A small toothed clip needs a spring that shuts it. It sits round the pivot on a bush 4.2 mm in diameter, between two cheeks 4.8 mm apart. The floors of the two jaws pass 3.5 mm from the pivot axis, one on each side, and each slopes 7 degrees from the clip's centre line when shut. The spring must push the two floors apart behind the pivot.

The shut clip should bite with at least 2.5 N at its nose, 20 mm ahead of the axis. It opens a further 28.7 degrees to a stop. The thumb presses 9.5 mm behind the axis and should never need more than 20 N. The spring must not bind on the bush when wound. It gets damp and sweaty, and 200,000 are wanted each year.

Bite and thumb force pull against each other, so I want a soft spring wound well before the clip shuts. A torsion coil round the pivot fits the space.

The wire is 1.0 mm DH spring wire, with a mean coil diameter of 5.8 mm. Its outer radius of 3.4 mm clears the floors by 0.1 mm. At 3.45 turns it is 4.5 mm wide, inside the 4.8 mm between the cheeks. The rate is 206,000 / (10.8 × 5.8 × 3.45), about 950 N mm a turn or 2.65 N mm a degree.

It is coiled so that it sits wound by 25 degrees in the shut clip: 66 N mm, or 3.3 N at the nose. At the stop it gives 142 N mm, 15 N at the thumb, and the wire carries about 1450 MPa of the 1560 permitted. The bore shrinks from 4.8 to about 4.7 mm, still free of the bush.

Each leg trails 5 mm along a jaw's floor. The spring is stress relieved, blackened and oiled.

The model, in FreeCAD:

```python
"""Clip spring. The coil lies about Z; both legs trail toward -X, one on the floor of each jaw."""

import FreeCAD as App
import Part
from FreeCAD import Vector
from math import atan2, cos, degrees, pi, radians, sin, tan

JAW_T = 0.4
PIVOT_Z = 3.9
BITE = 7
WIRE_D = 1
COIL_R = 2.9
COIL_TURNS = 3
COIL_PITCH = 1.02
LEG_L = 5
LEG_ANGLE = BITE + degrees(atan2(PIVOT_Z - JAW_T - WIRE_D / 2 - COIL_R, LEG_L))
COIL_WRAP = 360 * COIL_TURNS + 180 - 2 * LEG_ANGLE
COIL_H = COIL_PITCH * COIL_WRAP / 360
LEG_SIN, LEG_COS = sin(radians(LEG_ANGLE)), cos(radians(LEG_ANGLE))
LEG_TIPS = [
    Vector(
        COIL_R * LEG_SIN - LEG_L * LEG_COS,
        side * (COIL_R * LEG_COS + LEG_L * LEG_SIN),
        side * COIL_H / 2,
    )
    for side in (-1, 1)
]
COIL_ENDS = [
    Vector(COIL_R * LEG_SIN, side * COIL_R * LEG_COS, side * COIL_H / 2)
    for side in (-1, 1)
]

# Each leg bows outward in Z so that it leaves the coil tangentially
LEG_BOW = LEG_L / 2 * tan(atan2(COIL_PITCH, 2 * pi * COIL_R) / 2)
LEG_MIDS = [
    (tip + end) * 0.5 + Vector(0, 0, side * LEG_BOW)
    for tip, end, side in zip(LEG_TIPS, COIL_ENDS, (-1, 1))
]

coil = Part.makeHelix(COIL_PITCH, COIL_H, COIL_R)
coil.translate(Vector(0, 0, -COIL_H / 2))
coil.rotate(Vector(0, 0, 0), Vector(0, 0, 1), LEG_ANGLE - 90)
legs = [
    Part.Arc(LEG_TIPS[0], LEG_MIDS[0], COIL_ENDS[0]).toShape(),
    Part.Arc(COIL_ENDS[1], LEG_MIDS[1], LEG_TIPS[1]).toShape(),
]
path = Part.Wire([legs[0], coil.Edges[0], legs[1]])

profile = Part.Circle(LEG_TIPS[0], legs[0].tangentAt(legs[0].FirstParameter), WIRE_D / 2)
spring = path.makePipeShell([Part.Wire([profile.toShape()])], True, False)

result = spring
Part.show(result)
```
